Covering a servo's gears and carrying its mounting, this part meets the middle case at z 23.3 (millimetres from the base's centre, y toward the lead), goes over that case's lip, 17.44 x 38.04 and 0.8 high with gaps at the screw posts, and rests on a plate at z 26.5 with four 4.5 holes on 49 x 10, its body passing a 41.5 x 21 cut-out. Inside, it seats a 10 x 2.5 ball bearing at y 10, z 34.4, and 1.5 pins ending at z 35.1 (y -10.4) and z 35.2 (y -1.4), and leaves 0.1 of float over the gears on them, whose hubs end at z 34.0 and 33.3; it clears a 14.6 diameter wheel on the pin at y -1.4, at z 30.9 to 34.0, and a 17.1 diameter output wheel at z 26.1 to 30.6, and stops that wheel's lug, 3 wide, 7 in radius and up to z 33.6, at 95 degrees each side of +y under 0.40 N m. A push rod pulls 24 N at z 44, four 2 mm tapping screws on 15 x 35.4 reach z 29.7, a 15.9 x 10.4 label goes on top, and the yearly need is 200,000.

The mounting takes the push rod's pull. 24 N acting 17.5 mm above the plate puts about 21 N on each hole; over a 4.3 mm lever, on half a lug 8.8 x 2.5, that is 10 MPa. ABS carries this with lugs 2.5 thick and one rib each.

The mould parts at the lugs' underside, and the outside drafts 0.5 degrees both ways from there. Walls of 1.1 leave the output wheel about 0.15 a side.

The bearing pocket's shoulder touches only the outer ring. Pin sockets hang from the roof on 3.4 bosses, and a raised plateau gives them depth and holds the label in a 0.2 recess.

Two U-shaped ribs, tied to roof and wall, stop the lug on 1.7 x 2.7 mm: 65 N / 4.6 mm² = 14 MPa. Their hollow middles avoid thick plastic. Corner posts have 1.65 pilots, into which the screws reach 6.4 mm, point included.

The part in FreeCAD (millimetres):

```python
"""Top case."""

import math
import FreeCAD as App
import Part
from FreeCAD import Vector

CASE_W, CASE_L, CASE_H = 19.8, 40.4, 36.0
CASE_R = 1.2
DRAFT = 0.5
WALL, TOP_WALL = 1.0, 1.1
FIT = 0.05  # the lead-in cone of each screw pilot ends this far inside the pilot's wall
LEAD_IN = 0.3
SEAM = 23.3
SCREW_GRID = (15.0, 35.4)
SCREW_PILOT = 1.65
SCREW_PILOT_DEPTHS = (8.7, 10.2)
LUG_Z, LUG_T, LUG_W, LUG_SPAN, LUG_R = 26.5, 2.5, 17.6, 55.3, 1.0
MOUNT_GRID, MOUNT_D = (10.0, 49.0), 4.5
RIB_T, RIB_H, RIB_NOSE_H, RIB_TOP_L, RIB_FOOT_L = 1.2, 2.1, 1.6, 3.2, 3.9
ROOF_Z, ROOF_T, ROOF_EDGE_R = 35.6, 1.0, 0.6
SLOPE_Y, SLOPE_END_Z = -2.5, 33.0
ROOF_CHAMFER = 1.8
PANEL_W, PANEL_Y, PANEL_Z, PANEL_R = 17.2, (-0.7, 18.1), 36.1, 0.8
NOTCH_R, TAB_R, TAB_BLEND_R = 3.3, 2.1, 0.8
PLATEAU_W, PLATEAU_Y, PLATEAU_R = 17.3, (-14.0, -2.0), 0.8
PLATEAU_FOOT_W, PLATEAU_FOOT_Y = 17.9, -16.8
LABEL_W, LABEL_L, LABEL_T, LABEL_Y, LABEL_GAP = 15.9, 10.4, 0.2, -8.0, 0.15
CONE_FOOT_D, CONE_TOP_D, CONE_Z = 14.8, 11.0, 37.9
DEDENDUM = 1.2
MESH_1 = (0.25, 10, 62, 0.45, 0.0, 0.45, 1.5)  # module, pinion teeth, wheel teeth; the rest shapes the teeth and is not used here
MESH_4 = (0.4, 16, 41, 0.1, 0.2, 0.1, DEDENDUM)  # the same for the output wheel and its pinion
END_FLOAT = 0.1  # at each thrust face
LONG_PIN_L = 13.8
SHORT_PIN_L = 7.8
LONG_PIN_Z = 21.4
SHORT_PIN_Z = 27.3
PIN_SOCKET = 1.51
PIN_BOSS_D = 3.4
PIN_LEAD_IN = 0.15
GEAR_1_Z = 22.9
GEAR_1_H = 3.2
GEAR_3_PINION_FACE, GEAR_3_FACE, GEAR_3_HUB_DROP = 4.7, 3.1, 0.7


def centres(mesh):
    return mesh[0] * (mesh[1] + mesh[2]) / 2


OUTPUT_Y = 10.0
MIDDLE_Y = OUTPUT_Y - centres(MESH_4)
MOTOR_Y = MIDDLE_Y - centres(MESH_1)  # the outer pin stands in line with the motor
GEAR_3_Z = GEAR_1_Z + GEAR_1_H + END_FLOAT
GEARS_TOP = GEAR_3_Z + GEAR_3_PINION_FACE + GEAR_3_FACE
OUTPUT_FLOAT = 0.2
SHAFT_HOLE = 6.8
BEARING_D = 10.0
BEARING_W = 2.5
BEARING_Z = 34.4
STOP_W = 3.0
STOP_RIB_T, STOP_RIB_R, STOP_RIB_Z, STOP_RIB_CORE = 3.4, 5.3, 30.9, 1.5
TRAVEL = 95  # each way from neutral
TOP_POST_R = 1.85


def draw_in(length):
    """How far a drafted wall moves over `length`."""
    return length * math.tan(math.radians(DRAFT))


def shrink(z):
    """How far the case's outside has drawn in at height z. It is widest under the lugs."""
    return draw_in(abs(z - LUG_Z))


def narrowed(d, length):
    """The radius of a drafted hole of diameter d, `length` further in."""
    return d / 2 - draw_in(length)


def rounded(corners, z):
    """A closed wire at height z through square corners, each given as (x, y, radius)."""
    points = [Vector(x, y, z) for x, y, r in corners]
    count = len(points)
    bends = []
    for i, p in enumerate(points):
        r = corners[i][2]
        u = (points[i - 1] - p).normalize() * r
        v = (points[(i + 1) % count] - p).normalize() * r
        bends.append((p + u, p + (u + v) * (1 - math.sqrt(0.5)), p + v))
    edges = []
    for i, bend in enumerate(bends):
        if corners[i][2] > 0:
            edges.append(Part.Arc(*bend).toShape())
        edges.append(Part.LineSegment(bend[2], bends[(i + 1) % count][0]).toShape())
    return Part.Wire(edges)


def rectangle(width, length, radius, z, y=0):
    """A rounded rectangle at height z, centred on (0, y)."""
    w, l = width / 2, length / 2
    return rounded([(w, y - l, radius), (w, y + l, radius), (-w, y + l, radius), (-w, y - l, radius)], z)


def outline(z):
    inset = shrink(z)
    return rectangle(CASE_W - 2 * inset, CASE_L - 2 * inset, CASE_R - inset, z)


def room_outline(z):
    """The gear room at height z, clear of the four screw posts."""
    taper = draw_in(z - SEAM)
    inset = shrink(SEAM) + TOP_WALL + taper
    x, y = CASE_W / 2 - inset, CASE_L / 2 - inset
    r = TOP_POST_R + taper
    px, py = SCREW_GRID[0] / 2 - r, SCREW_GRID[1] / 2 - r
    return rounded([
        (x, py, 0), (px, py, r), (px, y, 0),
        (-px, y, 0), (-px, py, r), (-x, py, 0),
        (-x, -py, 0), (-px, -py, r), (-px, -y, 0),
        (px, -y, 0), (px, -py, r), (x, -py, 0),
    ], z)


def stop_rib_outline(side, inset, z):
    """A U, open towards the wall, with the output shaft at the origin."""
    y = side * (STOP_W + STOP_RIB_T) / 2
    near, far = STOP_RIB_R + inset, CASE_W / 2 - WALL / 2 - inset
    outer, core = STOP_RIB_T / 2 - inset, STOP_RIB_CORE / 2 + inset
    bend = STOP_RIB_R + WALL + STOP_RIB_CORE / 2
    points = [Vector(px, y + py, z) for px, py in (
        (bend, core), (far, core), (far, outer), (near, outer),
        (near, -outer), (far, -outer), (far, -core), (bend, -core),
    )]
    arc = Part.Arc(points[-1], Vector(bend - core, y, z), points[0]).toShape()
    return Part.Wire(Part.makePolygon(points).Edges + [arc])


def slab(points, half):
    """A polygon of (y, z) points, extruded `half` to each side of the middle plane."""
    points = [Vector(-half, y, z) for y, z in points]
    return Part.Face(Part.makePolygon(points + points[:1])).extrude(Vector(2 * half, 0, 0))


def edges_at(shape, points):
    """The edges that have their middle at one of the points."""
    return [e for e in shape.Edges if any((e.CenterOfMass - p).Length < 0.01 for p in points)]


def top_edges(shape):
    return max(shape.Faces, key=lambda f: f.CenterOfMass.z).Edges


half_l, ceiling = CASE_L / 2, ROOF_Z - ROOF_T
lug_top, pocket_top = LUG_Z + LUG_T, BEARING_Z + BEARING_W

# Shell, drafted both ways from the underside of the lugs
case = Part.makeLoft([outline(z) for z in (SEAM, LUG_Z, ROOF_Z)], True, True)
case = case.cut(slab([(-half_l, SLOPE_END_Z), (SLOPE_Y, ROOF_Z), (-half_l, ROOF_Z)], CASE_W))
case = case.cut(slab([(half_l, ROOF_Z - ROOF_CHAMFER), (half_l, ROOF_Z), (half_l - ROOF_CHAMFER, ROOF_Z)], CASE_W))
roof = [e for f in case.Faces if f.CenterOfMass.z > SLOPE_END_Z for e in f.Edges]
case = case.makeFillet(ROOF_EDGE_R, [e for e in roof if sum(e.isSame(other) for other in roof) == 1])

# Level plateau on the slope, with a round tab over the middle pin and the label's recess
sections = []
for z, width, front in ((SLOPE_END_Z, PLATEAU_FOOT_W, PLATEAU_FOOT_Y), (CASE_H, PLATEAU_W, PLATEAU_Y[0])):
    sections.append(rectangle(width, PLATEAU_Y[1] - front, PLATEAU_R, z, (front + PLATEAU_Y[1]) / 2))
case = case.fuse(Part.makeLoft(sections, True, True)).removeSplitter()
tab = Part.makeCylinder(TAB_R, WALL, Vector(0, PLATEAU_Y[1], CASE_H - WALL))
tab.rotate(Vector(0, PLATEAU_Y[1], 0), Vector(0, 0, 1), -90)
case = case.fuse(tab).removeSplitter()
tab_corners = [Vector(x, PLATEAU_Y[1], (ROOF_Z + CASE_H) / 2) for x in (-TAB_R, TAB_R)]
case = case.makeFillet(TAB_BLEND_R, edges_at(case, tab_corners))
case = case.makeFillet(0.25, top_edges(case))
label_w, label_l = LABEL_W + 2 * LABEL_GAP, LABEL_L + 2 * LABEL_GAP
case = case.cut(Part.makeBox(label_w, label_l, LABEL_T, Vector(-label_w / 2, LABEL_Y - label_l / 2, CASE_H - LABEL_T)))

# Raised panel and the cone over the bearing
panel_h = PANEL_Z - ceiling
panel = Part.Face(rectangle(PANEL_W, PANEL_Y[1] - PANEL_Y[0], PANEL_R, ceiling, sum(PANEL_Y) / 2)).extrude(Vector(0, 0, panel_h))
panel = panel.cut(Part.makeCylinder(NOTCH_R, panel_h + 2, Vector(0, PLATEAU_Y[1], ceiling - 1)))
notch_x = math.sqrt(NOTCH_R ** 2 - (PANEL_Y[0] - PLATEAU_Y[1]) ** 2)
notch_corners = [Vector(x, PANEL_Y[0], ceiling + panel_h / 2) for x in (-notch_x, notch_x)]
panel = panel.makeFillet(0.4, edges_at(panel, notch_corners))
case = case.fuse(panel).removeSplitter()
case = case.makeFillet(0.2, top_edges(case))
case = case.fuse(Part.makeCone(CONE_FOOT_D / 2, CONE_TOP_D / 2, CONE_Z - PANEL_Z, Vector(0, OUTPUT_Y, PANEL_Z))).removeSplitter()
case = case.makeFillet(0.4, top_edges(case))

# Lugs, each with two holes and a rib
inset = draw_in(LUG_T)
lugs = Part.makeLoft([
    rectangle(LUG_W, LUG_SPAN, LUG_R, LUG_Z),
    rectangle(LUG_W - 2 * inset, LUG_SPAN - 2 * inset, LUG_R - inset, lug_top),
], True, True)
case = case.fuse(lugs).removeSplitter()
for x in (-MOUNT_GRID[0] / 2, MOUNT_GRID[0] / 2):
    for y in (-MOUNT_GRID[1] / 2, MOUNT_GRID[1] / 2):
        case = case.cut(Part.makeCone(narrowed(MOUNT_D, LUG_T), MOUNT_D / 2, LUG_T, Vector(x, y, LUG_Z)))
rib = [(half_l + RIB_FOOT_L, lug_top), (half_l + RIB_TOP_L, lug_top + RIB_NOSE_H), (half_l - WALL / 2, lug_top + RIB_H)]
case = case.fuse(slab(rib + [(-y, z) for y, z in reversed(rib)], RIB_T / 2)).removeSplitter()

# Gear room under an even roof, with a screw post in each corner
room = Part.makeLoft([room_outline(SEAM), room_outline(ceiling)], True, True)
room = room.cut(slab([(-half_l, SLOPE_END_Z - WALL), (SLOPE_Y + WALL / 2, ceiling), (-half_l, ceiling)], CASE_W))
room = room.cut(slab([(half_l, ceiling - ROOF_CHAMFER - WALL / 2), (half_l, ceiling), (half_l - ROOF_CHAMFER - WALL / 2, ceiling)], CASE_W))
low, front = SLOPE_END_Z - WALL, PLATEAU_Y[0] + LEAD_IN
room = room.fuse(slab([(PLATEAU_FOOT_Y + 1.2, low), (0, low), (0, ceiling), (front, ceiling)], PLATEAU_W / 2 - WALL)).removeSplitter()
case = case.cut(room)
for end, depth in zip((-1, 1), SCREW_PILOT_DEPTHS):
    for x in (-SCREW_GRID[0] / 2, SCREW_GRID[0] / 2):
        base = Vector(x, end * SCREW_GRID[1] / 2, SEAM)
        case = case.cut(Part.makeCone(SCREW_PILOT / 2, narrowed(SCREW_PILOT, depth), depth, base))
        case = case.cut(Part.makeCone(SCREW_PILOT / 2 + LEAD_IN, SCREW_PILOT / 2 - FIT, LEAD_IN, base))

# Sockets for the two gear pins, which are trapped between roof and deck
for y, hub_top, pin_top in ((MIDDLE_Y, GEARS_TOP - GEAR_3_HUB_DROP, LONG_PIN_Z + LONG_PIN_L), (MOTOR_Y, GEARS_TOP, SHORT_PIN_Z + SHORT_PIN_L)):
    mouth = hub_top + END_FLOAT
    base = Vector(0, y, mouth)
    case = case.fuse(Part.makeCylinder(PIN_BOSS_D / 2, ceiling - mouth, base)).removeSplitter()
    case = case.cut(Part.makeCylinder(PIN_SOCKET / 2, pin_top + END_FLOAT - mouth, base))
    case = case.cut(Part.makeCone(PIN_SOCKET / 2 + PIN_LEAD_IN, PIN_SOCKET / 2, PIN_LEAD_IN, base))

# Two U-shaped ribs, tied to roof and wall, that the output gear's lug meets at the ends of its travel
for side in (-1, 1):
    stop_rib = Part.makeLoft([
        stop_rib_outline(side, draw_in(ceiling - STOP_RIB_Z), STOP_RIB_Z),
        stop_rib_outline(side, 0, ceiling),
    ], True, True)
    stop_rib.rotate(Vector(0, 0, 0), Vector(0, 0, 1), 90 + side * TRAVEL)
    stop_rib.translate(Vector(0, OUTPUT_Y, 0))
    case = case.fuse(stop_rib).removeSplitter()

# Bearing pocket; its shoulder bears on the outer ring only
base = Vector(0, OUTPUT_Y, BEARING_Z)
case = case.fuse(Part.makeCylinder(BEARING_D / 2 + WALL, ceiling - BEARING_Z, base)).removeSplitter()
case = case.cut(Part.makeCylinder(BEARING_D / 2 + 0.01, pocket_top - BEARING_Z, base))
case = case.cut(Part.makeCone(BEARING_D / 2 + LEAD_IN, BEARING_D / 2, LEAD_IN, base))
case = case.cut(Part.makeCylinder(BEARING_D / 2 - WALL, BEARING_W + OUTPUT_FLOAT, base))
case = case.cut(Part.makeCylinder(SHAFT_HOLE / 2, CONE_Z - BEARING_Z, base))

result = case
Part.show(result)
```
